A sealed transformer tank has a cover drawn down on a rubber gasket by 26 clips. Something on the rim must stop the cover at the right height, however hard the nuts are turned.

All radii belong to one oval, whose end centres lie 243 mm either side of the middle.

- Rim: flat steel, 5 mm thick, from radius 142.5 to 187.5 mm.
- Gasket: on the rim from radius 166 to 176 mm, 10 mm thick when free. It must be squeezed by a quarter, and spreads sideways as it is.
- Clips: they pull up under the rim between radius 165 and 187.5 mm, with 2.5 kN each. The gasket takes 1.4 kN of that.
- Gas lifts the cover with up to 6.7 kN.
- The cover is a flat 5 mm steel plate.
- It stands outdoors, and the cover may be opened and closed again in service.
- 1,500 tanks a year.

A quarter off a 10 mm gasket leaves 7.5 mm, so the stop must be 7.5 mm high all round. Drawn S235 rod of that diameter has the height built in: I only bend it to the oval, butt weld the ends at the back, grind that joint flush with the rod, so that no bead holds the cover up, and weld the bar to the rim.

The clips leave (2.5 − 1.4) × 26 = 28.6 kN for the bar. The gas takes off 6.7 kN at most, so about 22 kN still hold the cover on steel and the gasket keeps its squeeze.

The centre line runs at 182 mm radius. The bar then starts 2.25 mm outside the free gasket. Squeezed to 7.5 mm, the rubber widens from 10 to about 13.3 mm on average, or 1.7 mm on each side. It grips the steel above and below, so it bulges most at mid-height, by about 1.5 × 1.67 = 2.5 mm, and can touch the bar there. That does no harm: between the free gasket and the round bar lie 6 × 7.5 − 22.1 = 22.9 mm² of section, and the rubber needs 1.67 × 7.5 = 12.5 mm². On the outside, 1.75 mm of rim remain. The bar also lies above the clips' grip, so their force passes through the rim with little bending.

The model, in build123d:

```python
"""Stop bar. Drawn rod, stitched on the rim outside the gasket and over the clips' toes: its diameter sets the squeeze, and it takes the rest of the bolts' force."""

from build123d import *

END_X = 243
GASKET_GAP = 7.5
STOP_BAR_R = 182


def oval_line(r, z):
    """Centre line of a bar that is bent round the tank, from the middle of its back."""
    with BuildLine() as path:
        Line((0, r, z), (-END_X, r, z))
        JernArc((-END_X, r, z), (-1, 0), r, 180)
        Line((-END_X, -r, z), (END_X, -r, z))
        JernArc((END_X, -r, z), (1, 0), r, 180)
        Line((END_X, r, z), (0, r, z))
    return path.wire()


line = oval_line(STOP_BAR_R, 0)
d = GASKET_GAP

with BuildPart() as part:
    with BuildSketch(Plane(line @ 0, z_dir=line % 0)):
        Circle(d / 2)
    sweep(path=line)

result = part.part
```
